A hand-operated bolt slides in a 10 mm bore through a small steel body on a test table. The bore's rear end needs a cover that keeps most dirt out and the 9.95 mm pin in, should its lever come off. The end face is 22 mm wide and 24 mm high; the bore's axis lies 13 mm above the cast surface on which the body stands, and four M2.5 threads sit on a 15 mm square round it. One pin in three has a 6 mm tail that must slide out through the cover. Each table has three such bodies, so 90 covers are wanted a year. They are touched by hand in a dry laboratory.

The cover only has to close a hole, so it is a flat square laser-cut from 3.04 mm sheet and drilled in a jig. Stainless steel needs no paint, which the sliding tail and hands would wear off.

A single pattern serves all 90, though its hole stays open behind the two pins without a tail. The 6.5 mm centre hole gives the tail 0.25 mm a side, and it is still far too small for the 9.95 mm pin, so the pin can't fall out at the back.

At 22 mm square and centred on the bore, the plate matches the body's width and top. It ends 2 mm above the cast surface, so an uneven casting can't push it off its seat. Four 2.9 mm holes take the M2.5 screws, with 2 mm of metal outside them.

The part in CadQuery (millimetres):

```python
"""Lock end plate."""

import cadquery as cq

PLATE_T = 3.04
LOCK_W = 22
LOCK_END_SCREWS = [(x, y) for x in (-7.5, 7.5) for y in (-7.5, 7.5)]
TAIL_D = 6
CLEAR = {2.5: 2.9, 3: 3.4, 4: 4.5, 5: 5.5, 6: 6.6, 8: 9, 10: 11}

result = (
    cq.Workplane("XY")
    .box(LOCK_W, LOCK_W, PLATE_T, centered=(True, True, False))
    .edges("|Z")
    .fillet(2)
    .faces(">Z")
    .workplane(origin=(0, 0, PLATE_T))
    .hole(TAIL_D + 0.5)
    .pushPoints(LOCK_END_SCREWS)
    .hole(CLEAR[2.5])
)
```
